On the chest of a toy cat sits a heart badge that a child will pick at, so it must stand a 90 N pull straight out. It fills a shield-shaped window in the chest, which is split level into two shells; from the split line on the centreline, the window is 23.5 mm wide at the split, 17.4 mm at its top 5.65 mm above and 9.8 mm at its foot 14.65 mm below. The chest wall is 1.6 mm thick and curves back about 1 mm at 12 mm off centre and 2.2 mm at the window's foot, two ribs 8 mm either side of the centreline stand 5.7 mm behind the chest's foremost point, below the split, and 100,000 badges are needed a year.

Glue round the window's edge would bear only 90 N / (71 × 1.6 mm²), or 0.8 MPa, but it would have to be sound on every one of 100,000 toys, and a small snap could be worked loose. The split through the window offers something better: the badge is laid in the lower shell and the upper one closes over it.

I mould it in dark ABS with a flange 2 mm wide behind the wall, along the sides and the top. The flange is about 56 mm long and about 2 mm thick. Its front is flat, and cut to the inside of the curved chest where that comes closest, at the sides, so these bear first. Even if only a third of the length bears, 90 N / (19 × 2 mm²) is 2.4 MPa in shear. The ribs behind stop the badge from being pushed in, with 0.4 mm of play.

The shield stands 2.3 mm proud of the chest's foremost point, and about 4.5 mm at its foot, where the chest curves back. A 45° bevel takes off the front 1.4 mm, but behind it the sides stand straight for 1 to 3 mm, so a child can grip them, and the flange must do the holding. The shield is hollow from behind, with walls of about 1.6 mm. The heart is eleven raised squares in a tray 0.5 mm deep, 0.1 mm below the rim, so the rim takes the wear.

CAD program (FreeCAD, mm):

```python
"""Badge. It faces -y, with z up; the chest's split line is at z = 85.5, its centreline at x = 0 and its foremost point at y = -36.5."""

import math
import FreeCAD as App
import Part
from FreeCAD import Vector

WALL = 1.6
DRAFT = 0.7
GAP = 0.15
HIP_Z = 84
CHEST_ROWS = [(2, 40, 52, 125), (24, 39, 52, 123), (44, 36, 54, 118.5), (56, 33.5, 55.5, 115.5), (66, 30.5, 58, 112.5)]  # y, half width, belly, back
CHEST_FRONT, CHEST_NOSE, CHEST_FULL = -36.5, 2.3, (2.7, 2.2)
BADGE = [(4.8, 71), (11.6, 85.5), (8.6, 91)]
BADGE_FRONT, BADGE_BACK, HEART_Z, HEART_PIXEL = -38.8, -31.2, 82, 1.9
BADGE_FLANGE, BADGE_FLANGE_T, BADGE_FLANGE_LOW = 2, 2.3, 73.5  # its width, its greatest thickness and its lower end


def sin(angle):
    return math.sin(math.radians(angle))


def cos(angle):
    return math.cos(math.radians(angle))


def tan(angle):
    return math.tan(math.radians(angle))


def both_sides(half):
    """A symmetric outline from its right half, listed upward."""
    return [*half, *((-u, v) for u, v in reversed(half) if u)]


def oblong(u0, u1, v0, v1):
    return [(u0, v0), (u1, v0), (u1, v1), (u0, v1)]


def outline(corners, at, grow=0):
    """A closed wire across y through corners (x, z), listed anticlockwise and moved out by grow."""
    points = [Vector(u, v, 0) for u, v in corners]
    apexes = []
    for k, point in enumerate(points):
        come = (point - points[k - 1]).normalize()
        go = (points[(k + 1) % len(points)] - point).normalize()
        bend = math.atan2(come.cross(go).z, come.dot(go))
        out = Vector(come.y + go.y, -come.x - go.x, 0).normalize()
        apex = point + out * (grow / math.cos(bend / 2))
        apexes.append(Vector(apex.x, at, apex.y))
    return Part.makePolygon(apexes + apexes[:1])


def prism(corners, tip, root, draft=DRAFT, grow=0):
    """An outline drawn along y: true to size at its tip, wider by the draft at its root."""
    return Part.makeLoft([outline(corners, tip, grow), outline(corners, root, grow + abs(root - tip) * tan(draft))], True, True)


def quadrant(a, b, n, steps):
    """Evenly spaced points from (a, 0) to (0, b) on an oval of fullness n (2 is an ellipse), the last left off."""
    fine = [(a * abs(cos(k * 0.3)) ** (2 / n), b * sin(k * 0.3) ** (2 / n)) for k in range(301)]
    run = [0]
    for p, q in zip(fine, fine[1:]):
        run.append(run[-1] + math.dist(p, q))
    points = []
    for k in range(steps):
        length = run[-1] * k / steps
        i = sum(r <= length for r in run) - 1
        share = (length - run[i]) / (run[i + 1] - run[i])
        points.append(tuple(p + (q - p) * share for p, q in zip(fine[i], fine[i + 1])))
    return points


def oval(at, u0, u1, v0, v1, n, mid, seam):
    """A smooth closed section across y, widest at z = mid; n is its fullness (above, below)."""
    u, half = (u0 + u1) / 2, (u1 - u0) / 2
    above, below = n
    upper, lower = quadrant(half, v1 - mid, above, 6), quadrant(half, mid - v0, below, 6)
    right = [(0, v0 - mid), *((a, -b) for a, b in lower[:0:-1]), *upper, (0, v1 - mid)]
    points = [Vector(u + a, at, mid + b) for a, b in both_sides(right)]
    curve = Part.BSplineCurve()
    curve.interpolate(Points=points[seam:] + points[:seam], PeriodicFlag=True, Parameters=[float(k) for k in range(len(points) + 1)])
    return Part.Wire([curve.toShape()])


def flowing(rows, count):
    """Rows at even steps on curves that pass through the given rows and never overshoot them."""
    steps = [math.hypot(b[0] - a[0], max(abs(v - u) for u, v in zip(a[1:], b[1:]))) for a, b in zip(rows, rows[1:])]
    rates = [[(v - u) / h for u, v in zip(a, b)] for a, b, h in zip(rows, rows[1:], steps)]
    slopes = [rates[0], *([2 * p * q / (p + q) if p * q > 0 else 0 for p, q in zip(a, b)] for a, b in zip(rates, rates[1:])), rates[-1]]
    out = []
    for i in range(count):
        s, k = i * sum(steps) / (count - 1), 0
        while k < len(steps) - 1 and s > steps[k]:
            s, k = s - steps[k], k + 1
        t, h = s / steps[k], steps[k]
        out.append([(1 + 2 * t) * (1 - t) ** 2 * a + t * (1 - t) ** 2 * h * p + t * t * (3 - 2 * t) * b + t * t * (t - 1) * h * q
                    for a, b, p, q in zip(rows[k], rows[k + 1], slopes[k], slopes[k + 1])])
    return out


def inward(rows, wall):
    """Rows (place, low, high, low, high) moved in by a wall, square to their slope."""
    out = []
    for k, row in enumerate(rows):
        a, b = rows[max(k - 1, 0)], rows[min(k + 1, len(rows) - 1)]
        out.append((row[0], *(row[i] + wall * math.hypot(1, (b[i] - a[i]) / (b[0] - a[0])) * (1 if i % 2 else -1) for i in range(1, 5))))
    return out


def dome(row, tip, n, mid):
    """Rows that close a row toward the place tip, starting at the tip; n is the fullness."""
    at, u0, u1, v0, v1 = row
    u, rows = (u0 + u1) / 2, []
    for f in (0.04, 0.2, 0.36, 0.52, 0.66, 0.78, 0.88, 0.95, 0.99):
        along = (1 - f ** n) ** (1 / n)
        rows.append((at + (tip - at) * along, u + (u0 - u) * f, u + (u1 - u) * f, mid + (v0 - mid) * f, mid + (v1 - mid) * f))
    return rows


def skin(rows, count, n, mid, seam):
    """A smooth solid along y through rows (place, u0, u1, v0, v1)."""
    return Part.makeLoft([oval(*row, n, mid, seam) for row in flowing(rows, count)], True, False, False, 8)


def chest_body(wall=0):
    rows = inward([(y, -half, half, low, high) for y, half, low, high in CHEST_ROWS], wall)
    return skin(dome(rows[0], CHEST_FRONT + wall, CHEST_NOSE, HIP_Z) + rows, 22, CHEST_FULL, HIP_Z, 3)


shield, bevel = both_sides(BADGE), BADGE_FRONT + 1.4
heart = [(x, z) for z, row in ((2, (-1, 1)), (1, (-2, -1, 0, 1, 2)), (0, (-1, 0, 1)), (-1, (0,))) for x in row]
beyond = BADGE_BACK + 1  # the body and its flange run on to here and are then cut flush at the back
flange = prism(shield, BADGE_BACK - BADGE_FLANGE_T, beyond, grow=BADGE_FLANGE)
flange = flange.common(prism(oblong(-20, 20, BADGE_FLANGE_LOW, 100), bevel, beyond))
flange = flange.common(chest_body(WALL + GAP))  # it lies along the inside of the chest wall

badge = prism(shield, bevel, beyond, grow=-0.08)
badge = badge.fuse(prism(shield, BADGE_FRONT, bevel, 45, -1.48))
badge = badge.fuse(flange)
badge = badge.cut(Part.makeBox(60, 5, 60, Vector(-30, BADGE_BACK, 50)))
badge = badge.cut(prism(shield, BADGE_FRONT + 2, BADGE_BACK, grow=-1.7))
badge = badge.cut(prism(shield, BADGE_FRONT + 0.5, BADGE_FRONT, 30, -2.6))
pixels = [
    Part.makeBox(1.3, 0.4, 1.3, Vector(x * HEART_PIXEL - 1.3 / 2, BADGE_FRONT + 0.5 - 0.4, HEART_Z + (z - 0.5) * HEART_PIXEL - 1.3 / 2))
    for x, z in heart
]
badge = badge.multiFuse(pixels)

result = badge
Part.show(result)
```
